This bracket closes the front of a 500 W servo motor, carries its front bearing and bolts it to a machine. Datum: mounting face x = 0, x forward, on the shaft's axis; y right and z up, seen from the front.

- Machine: 130 mm square face, 110 h7 pilot 6 high, four M8 screws on the diagonals of a 145 circle, heads behind.
- Frame: end face at x = -13.5, bore 118 with a lead-in 0.7 wide and 1.2 long, corners notched 41.5 from the axis. M5 threads at y ±30.5, z ±58.5. A 3 mm pin at (36.5, -53.5) stands out 3.3 and clocks the bracket.
- Steel bearing liner, 56.09 across, from x = -5.5 to -22.5. A spring washer pushes forward at x = -5.5 with 150 N.
- Oil seal 35 × 7, front at x = 3, on a 24 shaft.
- A 110 disc spins behind x = -24.
- 800 N across the bearing; water jets.
- 6,000 a year.

The M8 screws want solid corners, 12 mm thick, while the rest can be a thin web. A pressure die would leave gas and shrinkage in such corners, so I pour A356 in a gravity die with 2° draft and turn both sides.

The web is 4.5 mm thick, with four 4 mm ribs on each side to carry the bearing load out to the flange. A 102 mm recess in the pilot saves metal. The liner's bore is 56 mm, for a press fit, in a boss with a 3.5 mm wall. A step between it and the seal's seat stops both and takes the washer's push.

A spigot 5.5 mm long centres the bracket in the frame. Its groove leaves 1.5 mm for a 2 mm O-ring, a squeeze of a quarter. The M5 heads sink into counterbores 6 mm deep, so the mounting face stays clear. The pin's hole is 3.3 mm, since the spigot does the centring.

The model, in build123d:

```python
"""Front bracket, built about z: the program's z is the brief's x, its x the brief's y, and its y the brief's z.

Names that end in _X are places along the program's z.
"""

import functools
import math
from build123d import *

DRAFT = 1.5  # only the default in lean(); the flange's outer walls take FRONT_DRAFT
CORE_DRAFT, PIN_DRAFT = 3, 2.5  # shallow hollows, and the default in core_pin()
LEAD_IN = 0.5  # chamfer at bores, spigots and shoulders
EDGE_BREAK = 0.3  # chamfer on the flange's cut edges, which a hand meets
PITCH = {2: 0.4, 2.5: 0.45, 3: 0.5, 4: 0.7, 5: 0.8}  # ISO 261 coarse threads
CLEAR = {2: 2.4, 2.5: 2.9, 3: 3.4, 4: 4.5, 5: 5.5}  # ISO 273 medium clearance holes
DRILL_POINT = 140
FLANGE, FLANGE_D, FLANGE_T, FLANGE_PAD = 130, 165, 12, 1.5
PAD_RELIEF_W = 49  # the pad is round between its four corner lands, and leaves a slit on each side
PILOT_D, PILOT_H, PILOT_PLAY = 110, 6, 0.02  # turned to the middle of h7
MOUNT_PCD, MOUNT_D = 145, 9
RECESS_D, RECESS_X = 102, -2
SEAL_BOSS_D, SEAL_BOSS_X = 44, 3.5
RIB_W, RIB_X = 4, 2
TIE_Y, TIE_Z = 30.5, 58.5  # the M5 screws that hold the brackets to the frame
TIE_BORE_D, TIE_BORE_DEPTH = 9.5, 6
DOWEL_D = 3
DOWEL_LENGTH = 8
DOWEL_PLAY = 0.3
DOWEL_AT = (36.5, -53.5)
SPIGOT_H, SPIGOT_WALL, SPIGOT_PLAY = 5.5, 4, 0.06
GROOVE_W = 2.7
GROOVE_DEPTH = 1.5
GROOVE_AT = 0.8
FRONT_WALL, FRONT_RIB_W, FRONT_DRAFT, FRONT_STOCK = 4.5, 4, 2, 1
SEAL_D = 35
SEAL_W = 7
SEAL_X = 3
SEAL_STOP_D = 30
FRONT_BEARING, FRONT_BEARING_X = (25, 52, 15), -7.5  # 6205, slides in its liner
WAVE_H = 2
LINER_D = 56
LINER_H = WAVE_H + FRONT_BEARING[2]
LINER_X = FRONT_BEARING_X + WAVE_H
FRAME_X = -FLANGE_T - FLANGE_PAD
NOTCH = 41.5
REAR_NOTCH_R = 8
STATOR_D = 118
DISC_D = 110


def polar(r, angle):
    return r * math.cos(math.radians(angle)), r * math.sin(math.radians(angle))


def lean(height, angle=DRAFT):
    """How far a drafted wall moves over that height."""
    return height * math.tan(math.radians(angle))


def corners(x, y):
    return [(x, y), (-x, y), (-x, -y), (x, -y)]


def outline(points, plane=Plane.XY):
    """A closed sketch through (u, v) corners; a third number rounds that corner."""
    with BuildSketch() as sketch:
        Polygon(*[p[:2] for p in points], align=None)
        for u, v, r in (p for p in points if len(p) > 2):
            fillet(sketch.vertices().sort_by_distance((u, v, 0))[0], r)
    return plane * sketch.sketch


def half_section(points):
    """A sketch of (radius, z) corners, to revolve about z."""
    return outline(points, Plane.XZ)


def drill_depth(d, thread):
    """Depth of the full diameter under a blind thread."""
    return thread + 2 * PITCH[d]


@functools.cache
def blind_hole(d, depth, tapped=False):
    """A drilled hole from z = 0 down; a tapped one is at its major diameter for that depth."""
    core = d - PITCH[d] if tapped else d
    end = drill_depth(d, depth) if tapped else depth
    wall = [(d / 2, -depth), (core / 2, -depth), (core / 2, -end)] if tapped else [(d / 2, -depth)]
    with BuildPart() as hole:
        revolve(half_section([(0, 0), (d / 2, 0), *wall, (0, -end - lean(core / 2, 90 - DRILL_POINT / 2))]), Axis.Z)
    return hole.part


def facing(places, z, up=1):
    """Places on a face at height z that looks along +z or -z."""
    return [Location((x, y, z), (0 if up > 0 else 180, 0, 0)) for x, y in places]


TIES = corners(TIE_Y, TIE_Z)
MOUNTS = [polar(MOUNT_PCD / 2, 45 + 90 * k) for k in range(4)]


def spigot_profile(bore, root, way):
    """Turned outline of a spigot from its tip to its root, with the O-ring's groove."""
    r = (bore - SPIGOT_PLAY) / 2
    floor = bore / 2 - GROOVE_DEPTH
    steps = [(r - LEAD_IN, SPIGOT_H), (r, SPIGOT_H - LEAD_IN), (r, GROOVE_AT + GROOVE_W), (floor, GROOVE_AT + GROOVE_W),
             (floor, GROOVE_AT), (r, GROOVE_AT), (r, 0)]
    return [(radius, root + way * h) for radius, h in steps]


def cored_hole(d, z0, z1, draft):
    """Half section of a core pin that is d across at z0 and narrows toward z1."""
    return half_section([(0, z0), (d / 2, z0), (d / 2 - lean(abs(z1 - z0), draft), z1), (0, z1)])


@functools.cache
def core_pin(d, z0, z1, draft=PIN_DRAFT):
    with BuildPart() as pin:
        revolve(cored_hole(d, z0, z1, draft), Axis.Z)
    return pin.part


def rib_section(angle, start, w, root, top, crown, blend):
    """Section of a radial rib where it starts: drafted, with a round crown, and blended into the web at its root."""
    plane = Plane(origin=(*polar(start, angle), 0), x_dir=(*polar(1, angle + 90), 0), z_dir=(*polar(1, angle), 0))
    foot, inward = w / 2 + lean(abs(top - root), 2 * CORE_DRAFT), math.copysign(1, root - top)
    half = [(foot + blend, root + inward), (foot + blend, root + 0.1 * inward), (foot, root + 0.1 * inward, blend), (w / 2, top, crown)]
    return outline(half + [(-p[0], *p[1:]) for p in reversed(half)], plane)


FRONT_WEB_X = RECESS_X - FRONT_WALL  # the back of the front bracket's web
FRONT_BOSS_X = LINER_X - LINER_H
FRONT_PARTING = 0.2  # in the stock on the flange face
FRONT_SPLIT_X = LINER_X - FRONT_STOCK  # where the two cores of the shaft's bore meet


@functools.cache
def front_casting():
    """The front bracket as it leaves its die, which parts at the flange face."""
    back, tip, end = FRAME_X - FRONT_STOCK, FRAME_X - SPIGOT_H - FRONT_STOCK, FRONT_BOSS_X - FRONT_STOCK
    spigot, room = STATOR_D / 2 + FRONT_STOCK, STATOR_D / 2 - SPIGOT_WALL
    seal, liner, boss = SEAL_D / 2 - FRONT_STOCK, LINER_D / 2 - FRONT_STOCK, LINER_D / 2 + 3.5
    with BuildPart() as casting:
        with BuildSketch(Plane.XY.offset(FRONT_PARTING)) as flange:
            Rectangle(FLANGE, FLANGE)
            Circle(FLANGE_D / 2, mode=Mode.INTERSECT)
        extrude(flange.sketch, amount=back - FRONT_PARTING, taper=FRONT_DRAFT)
        extrude(flange.sketch, amount=FRONT_STOCK - FRONT_PARTING, taper=FRONT_DRAFT)
        # The pad behind the flange follows the frame's notches
        notch = outline([(NOTCH, NOTCH, REAR_NOTCH_R), (FLANGE, NOTCH), (FLANGE, FLANGE), (NOTCH, FLANGE)], Plane.XY.offset(back))
        for k in range(4):
            extrude(Rot(0, 0, 90 * k) * notch, amount=-FLANGE_T - back, taper=2 * CORE_DRAFT, mode=Mode.SUBTRACT)
        with BuildPart(mode=Mode.PRIVATE) as reliefs:
            for w, h in ((PAD_RELIEF_W, 2 * FLANGE), (2 * FLANGE, PAD_RELIEF_W)):
                extrude(outline(corners(w / 2, h / 2), Plane.XY.offset(back)), amount=-FLANGE_T - back, taper=2 * CORE_DRAFT)
            add(core_pin(FLANGE, -FLANGE_T, back, 2 * CORE_DRAFT), mode=Mode.SUBTRACT)
        add(reliefs.part, mode=Mode.SUBTRACT)
        # Pilot, web, seal boss, bearing boss and spigot
        Cylinder(PILOT_D / 2 + 2, FLANGE, mode=Mode.SUBTRACT)
        revolve(half_section([
            (seal, SEAL_BOSS_X), (SEAL_BOSS_D / 2, SEAL_BOSS_X, 1.5), (SEAL_BOSS_D / 2 + 1, RECESS_X, 2),
            (RECESS_D / 2 - 0.8, RECESS_X, 2), (RECESS_D / 2, PILOT_H, 0.8), (PILOT_D / 2 + FRONT_STOCK, PILOT_H),
            (PILOT_D / 2 + FRONT_STOCK + lean(PILOT_H, CORE_DRAFT), FRONT_STOCK, 0.8), (spigot + 1, FRONT_STOCK),
            (spigot + lean(SPIGOT_H + 1, CORE_DRAFT), back + 1), (spigot, tip),
            (room, tip), (room - lean(FRONT_WEB_X - tip, CORE_DRAFT), FRONT_WEB_X, 2),
            (boss + lean(FRONT_WEB_X - end, CORE_DRAFT), FRONT_WEB_X, 1.5), (boss, end), (liner, end),
            (liner - lean(LINER_H, FRONT_DRAFT), FRONT_SPLIT_X, 0.8), (SEAL_STOP_D / 2 - FRONT_STOCK, FRONT_SPLIT_X),
            (SEAL_STOP_D / 2 - FRONT_STOCK + 0.2, SEAL_X - SEAL_W + FRONT_STOCK), (seal - lean(SEAL_W, CORE_DRAFT), SEAL_X - SEAL_W + FRONT_STOCK, 0.8)]), Axis.Z)
        # Four ribs in the recess, and four behind the web, turned 45 degrees from them
        for a in range(0, 360, 90):
            extrude(rib_section(a + 45, SEAL_BOSS_D / 2 - 2, RIB_W, RECESS_X, RIB_X, 1.5, 1.5), amount=(RECESS_D - SEAL_BOSS_D) / 2 + 3, dir=(*polar(1, a + 45), 0))
            extrude(rib_section(a, boss - 1, FRONT_RIB_W, FRONT_WEB_X, FRAME_X, 1, 1.5), amount=room - boss + 2, dir=(*polar(1, a), 0))
    return casting.part


far, pilot = FLANGE, (PILOT_D - PILOT_PLAY) / 2
with BuildPart() as bracket:
    add(front_casting())
    # Flange face and pilot
    revolve(half_section([(pilot - LEAD_IN, PILOT_H), (pilot, PILOT_H - LEAD_IN), (pilot, 0), (far, 0), (far, PILOT_H)]), Axis.Z, mode=Mode.SUBTRACT)
    # Seats of the seal and the liner
    revolve(half_section([
        (0, SEAL_BOSS_X), (SEAL_D / 2 + LEAD_IN, SEAL_BOSS_X), (SEAL_D / 2, SEAL_X), (SEAL_D / 2, SEAL_X - SEAL_W),
        (SEAL_STOP_D / 2, SEAL_X - SEAL_W), (SEAL_STOP_D / 2, LINER_X), (LINER_D / 2, LINER_X), (LINER_D / 2, FRONT_BOSS_X + LEAD_IN),
        (LINER_D / 2 + LEAD_IN, FRONT_BOSS_X), (DISC_D / 2, FRONT_BOSS_X), (DISC_D / 2, FRAME_X - SPIGOT_H),
        *spigot_profile(STATOR_D, FRAME_X, -1), (far, FRAME_X), (far, -far), (0, -far)]), Axis.Z, mode=Mode.SUBTRACT)
    with Locations(*MOUNTS):
        Hole(MOUNT_D / 2)
    with Locations(*TIES):
        CounterBoreHole(CLEAR[5] / 2, TIE_BORE_D / 2, TIE_BORE_DEPTH)
    # The flange face's rim and the mouths of its holes are broken
    flange_face = bracket.faces().filter_by(Plane.XY).filter_by_position(Axis.Z, -EDGE_BREAK, EDGE_BREAK)[0]
    chamfer(flange_face.outer_wire().edges(), EDGE_BREAK)
    for places, d in ((facing(MOUNTS, 0) + facing(MOUNTS, -FLANGE_T, -1), MOUNT_D), (facing(TIES, 0), TIE_BORE_D)):
        with Locations(*places):
            CounterSinkHole(d / 2, d / 2 + EDGE_BREAK, 2 * EDGE_BREAK, 90)
    with Locations(*facing([DOWEL_AT], FRAME_X, -1)):
        add(blind_hole(DOWEL_D + DOWEL_PLAY, DOWEL_LENGTH / 2), mode=Mode.SUBTRACT)

result = bracket.part
```
